A worker who leads a robot arm by hand holds this key at the tool end, and it has to work a small switch inside while keeping splashes out (IP54). Radii are from the tool axis and heights from the tool face: the aluminium wall runs from 25 to 32 mm radius and has a round-ended opening 26 mm long round the circumference and 6 mm high, centred at 23 mm; inside, a circuit board with its edge at 23 mm radius fills 20 to 21.6 mm, and the side-push switch on top of it is 3.5 mm wide and 1.4 mm high, with its tip at 23.2 mm radius, 0.2 mm of travel and a force of 1.6 N. The arm is built 600 times a year, with one key each.

One piece of moulded silicone can be key, spring and seal together. A rigid key would need a separate spring and a gasket in a 2 mm space.

The oblong fills the opening with 0.1 mm to spare in length and height, and stands 0.8 mm proud so that a finger finds it. Inside the wall it widens by 1.5 mm all round into a rim, which is bonded to the wall with silicone adhesive. The rim is 1.9 mm thick and so clears the board's edge by 0.1 mm.

Behind a 1 mm skin the key is hollow and gives easily. A rib, 12 mm long and 2.4 mm wide, reaches in to 23.5 mm radius. That leaves 0.3 mm before the switch tip, so a key at rest does not press it, and the switch works once the rib's end has moved 0.5 mm. The finger pushes further, because the switch's 1.6 N also squeezes the rib: with 8.3 mm of length, a section of about 28 mm² and a modulus of about 2 MPa, by 0.2 mm. The switch also dents the rib's end, by roughly 0.3 mm, because it is only 3.5 mm wide and meets only the lower 1.2 mm of the rib, about 4 mm² at most. So the key takes about 1 mm of push, more than it stands proud; for the last 0.2 mm the fingertip follows it into the opening. The rib passes 0.2 mm above the board.

CAD program (CadQuery, mm):

```python
"""Guide button. The origin is on the tool axis, level with the middle of the opening: z = 0 is at height 23 from the tool face."""

import cadquery as cq

TOOL_D = 64
TOOL_ROOM = 50
BUTTON_L = 26
BUTTON_W = 6
BUTTON_PROUD = 0.8
BUTTON_SKIN, BUTTON_RIM, BUTTON_BACK, BUTTON_RIB, BUTTON_GAP = 1, 1.5, 23.1, (12, 2.4), 0.3
SWITCH_R = 23.2


def ring(outer, inner, low, high):
    return cq.Workplane("XY", origin=(0, 0, low)).circle(outer / 2).circle(inner / 2).extrude(high - low)


def button_layer(length, width, inner, outer):
    """An oblong that follows the tool flange's wall between two radii; x points outward."""
    return (
        cq.Workplane("YZ")
        .slot2D(length, width)
        .extrude(TOOL_D)
        .intersect(ring(2 * outer, 2 * inner, -width, width))
    )


def button_hollow():
    return button_layer(
        BUTTON_L - 2 * BUTTON_SKIN, BUTTON_W - 2 * BUTTON_SKIN, 15, TOOL_D / 2 + BUTTON_PROUD - BUTTON_SKIN
    ).cut(button_layer(*BUTTON_RIB, SWITCH_R + BUTTON_GAP, TOOL_D / 2 + BUTTON_PROUD))  # the rib that presses the switch


button = (
    button_layer(BUTTON_L - 0.1, BUTTON_W - 0.1, TOOL_ROOM / 2, TOOL_D / 2 + BUTTON_PROUD)
    .union(button_layer(BUTTON_L + 2 * BUTTON_RIM, BUTTON_W + 2 * BUTTON_RIM, BUTTON_BACK, TOOL_ROOM / 2))  # rim between the wall and the board's edge
    .cut(button_hollow())
)

result = button
```
